A six-sided switchgear cabinet stands on a machine's deck. This part closes its front and holds the control panel.

Datum: the deck, and the wall's vertical middle line.
- The neighbouring walls offer flat laps behind this one, from 121 to 140 mm each side.
- The lid's underside is 215 mm above the deck; its bend has a 2 mm inner radius.
- The panel is 210 × 170 mm, its centre 102 mm up, and is held by four M4 screws on 194 × 150 mm. Nobody can hold nuts behind it.
- The devices on the panel's back reach 87 mm sideways and 67 mm up and down from its centre, and must come out with it.
- An M5 earth connection is needed inside, beside the panel and clear of the laps.

Dusty halls, painted. 40 a year.

A flat sheet does the job, because the neighbouring laps already give it something to be spot welded to. It is 2 mm DC01, laser cut, with no bends. The width of 282 mm covers both laps. The height of 213 mm ends 2 mm below the lid's underside, so the top edge does not foul the lid's bend.

The opening is 180 × 144 mm around the panel's centre. It passes the devices with at least 3 mm each side, and the panel still covers its edges by 15 mm at the sides and 13 mm above and below. Corners of 6 mm leave more metal next to the screws.

Four 5.4 mm holes take press-in M4 nuts, so the panel comes off from the front. A 5 mm hole for a press-in earth stud lies 110 mm from the middle line, between the panel's edge at 105 and the lap at 121.

CAD program (FreeCAD, mm):

```python
"""Front wall, seen from outside, with Y up. The origin is on its middle line, 107.5 mm above the deck, and its inner face is z = 0."""

import FreeCAD as App
import Part
from FreeCAD import Vector

BASE_TUBE_H = 80
DECK_Z = 2 * BASE_TUBE_H
DECK_T = 3
DECK_TOP = DECK_Z + DECK_T
SHEET, BEND_R = 2, 2
CABINET_TOP = 380
WALL_H = CABINET_TOP - SHEET - DECK_TOP
NARROW_HALF = 141
PANEL_Z = 265
PANEL_SCREWS = (194, 150)
PANEL_OPENING = (180, 144)
STUD_D = 5
WALL_STUD_AT = (-110, 280)
CLINCH_HOLE = {4: 5.4, 5: 6.4}


def grid(x, y):
    """Four points on a rectangle of these pitches."""
    return [(i * x / 2, j * y / 2) for i, j in ((1, 1), (-1, 1), (-1, -1), (1, -1))]


def oblong(w, h, r, at=(0, 0)):
    """A block as thick as the sheet, centred on at, with its upright edges rounded."""
    block = Part.makeBox(w, h, SHEET, Vector(at[0] - w / 2, at[1] - h / 2, 0))
    return block.makeFillet(r, [e for e in block.Edges if e.BoundBox.ZLength > SHEET / 2])


def moved(points, at):
    return [(at[0] + x, at[1] + y) for x, y in points]


def on_wall(z):
    """The Y of a height above the floor; the deck is DECK_TOP above the floor."""
    return z - DECK_TOP - WALL_H / 2


def hole(at, d):
    return Part.makeCylinder(d / 2, SHEET + 2, Vector(at[0], at[1], -1))


NARROW_WALL = oblong(2 * NARROW_HALF, WALL_H - BEND_R, 1, (0, -BEND_R / 2))  # stops under the bend of the lid
PANEL_FIXINGS = moved(grid(*PANEL_SCREWS), (0, on_wall(PANEL_Z)))
WALL_STUD = (WALL_STUD_AT[0], on_wall(WALL_STUD_AT[1]))

piece = NARROW_WALL.cut(oblong(*PANEL_OPENING, 6, (0, on_wall(PANEL_Z))))
for point in PANEL_FIXINGS:
    piece = piece.cut(hole(point, CLINCH_HOLE[4]))
piece = piece.cut(hole(WALL_STUD, STUD_D))

result = piece
Part.show(result)
```
